Two painted aluminium tubes, 34 mm across, run forward over the shoulders of a person who wears a lifting frame, close beside the head, and each needs a cushion against knocks. Counted from the tube's front end, screw heads begin 133 mm back, and a loose shoulder pad lies around the tube at 28 mm from its axis, which must not be touched. The cushion carries no load beyond a bump of the head or a hand, gets wet and dusty, and is needed ten times a year.

The gap between tube and shoulder pad is 11 mm, so the cushion has to be thin. A foam tube 3 mm thick brings the outside to 40 mm and leaves 8 mm to the pad.

The bore is 34 mm, the size of the aluminium tube, so the sleeve lies close all round and can be glued.

It is 118 mm long and starts 8 mm behind the tube's front end. That leaves about 7 mm to the first screw head, so the screws can be reached without cutting the foam. Foam tube is stock material, and two straight cuts finish the piece.

CAD program (CadQuery, mm):

```python
"""Boom sleeve. z runs rearward along the aluminium tube, whose front end is at z = -28."""

import cadquery as cq

BOOM_D = 34
SLEEVE_D = 40
SLEEVE = (-20, 98)


result = (
    cq.Workplane("XY")
    .workplane(offset=SLEEVE[0])
    .circle(SLEEVE_D / 2)
    .circle(BOOM_D / 2)
    .extrude(SLEEVE[1] - SLEEVE[0])
)
```
